- Takes power from a pool robot's wheel to its brush roller.
- The wheel has an internal gear: module 2, 34 teeth, 20°, profile shift +0.4 module. Centre distance 22 mm.
- Datum, along the axis: the end face of the roller's journal at 0. The gear's teeth are available from 0 to 12 mm, where the wheel's web begins.
- From 0 the roller offers a hexagon 12.4 mm across flats and 6.4 mm long.
- An 8 mm axle comes out of it and ends at 9.5 mm. A shim, 14 x 0.5 mm, and a circlip, 14 mm over its lugs, sit on it from 6.55 mm and hold the pinion on.
- The roller must turn 2.8 times as fast as the wheel, 140 rpm.
- Peak torque with a jammed brush: 2.7 N m.
- Runs in pool water with some sand, without grease. 80,000 a year.

34 teeth and a ratio of 2.8 give 12 teeth. So few would be undercut at 20° without a shift; the ring's +0.4 module cures that and keeps the 22 mm centres. The teeth are 0.15 mm thin, as this pinion's share of the backlash.

At 2.7 N m the teeth carry 2.7 / 0.012 = 225 N. Over a face of 10.5 mm that makes about 225 / (10.5 x 2 x 0.3) = 36 MPa at the root. Glass-filled PA6 bears this wet, and moulding forms teeth and hexagon in one shot.

The hexagon is only 6.4 mm long, while the teeth want more width. The outer 4 mm are therefore hollowed to 15.4 mm, and shim and circlip lie inside the pinion, clear of the web. About 2.5 mm remain under the teeth there.

The hexagonal hole has 0.1 mm of play and a 0.5 mm lead-in.

The part in CadQuery (millimetres):

```python
"""Brush pinion."""

import math
import cadquery as cq

DRAFT = 0.7
MODULE = 2
SHIFT = 0.4
PINION_TEETH = 12
BACKLASH = 0.3
PINION_WIDTH = 10.5
PINION_RECESS = 4
HEXAGON = 12.4
LEAD_IN = 0.5


def lean(height, angle=DRAFT):
    return abs(height) * math.tan(math.radians(angle))


def polar(r, angle, about=(0, 0)):
    return about[0] + r * math.cos(math.radians(angle)), about[1] + r * math.sin(math.radians(angle))


def post(d, root, tip, angle=DRAFT):
    """A drafted boss or cored hole along Z, d across at its tip."""
    return cq.Workplane(obj=cq.Solid.makeCone(
        d / 2 + lean(tip - root, angle), d / 2, abs(tip - root), cq.Vector(0, 0, root), cq.Vector(0, 0, tip - root)
    ))


def involute(count, root, tip, grow, z):
    """A spur gear's outline, 20 degrees, shifted; each flank stands grow outside the true one."""
    pressure, pitch = math.radians(20), MODULE * count / 2
    base = pitch * math.cos(pressure)

    def unwound(r):
        a = math.acos(min(base / r, 1))
        return math.tan(a) - a

    def half(r):
        return math.degrees((math.pi / 2 + 2 * SHIFT * math.tan(pressure)) / count + grow / base + unwound(pitch) - unwound(r))

    radii = [root + (tip - root) * k / 4 for k in range(5)]
    edges = []
    for k in range(count):
        turn = 360 * k / count
        up, down = ([cq.Vector(*polar(r, turn + way * half(r)), z) for r in radii] for way in (-1, 1))
        following = cq.Vector(*polar(root, turn + 360 / count - half(root)), z)
        edges += [
            cq.Edge.makeSpline(up),
            cq.Edge.makeLine(up[-1], down[-1]),
            cq.Edge.makeSpline(down[::-1]),
            cq.Edge.makeLine(down[0], following),
        ]
    return cq.Wire.assembleEdges(edges)


PINION_ROOT, PINION_TIP = MODULE * (PINION_TEETH / 2 - 1.25 + SHIFT), MODULE * (PINION_TEETH / 2 + 1 + SHIFT)


def pinion_teeth():
    outlines = [
        involute(PINION_TEETH, PINION_ROOT - d, PINION_TIP - d, -BACKLASH / 4 - d, z)
        for z, d in ((0, 0), (PINION_WIDTH, lean(PINION_WIDTH, 0.6)))
    ]
    return cq.Workplane(obj=cq.Solid.makeLoft(outlines, True))


def hexagon(flats):
    """A hexagon, flats across, with a corner on +X."""
    return cq.Workplane("XY").polygon(6, flats / math.cos(math.radians(30)))


bore = hexagon(HEXAGON + 0.1).extrude(PINION_WIDTH)
lead_in = hexagon(HEXAGON + 0.1 + 2 * LEAD_IN).extrude(LEAD_IN + 0.1, taper=45)

result = (
    pinion_teeth()
    .cut(post(15.4, PINION_WIDTH, PINION_WIDTH - PINION_RECESS))
    .cut(bore)
    .cut(lead_in)
)
```
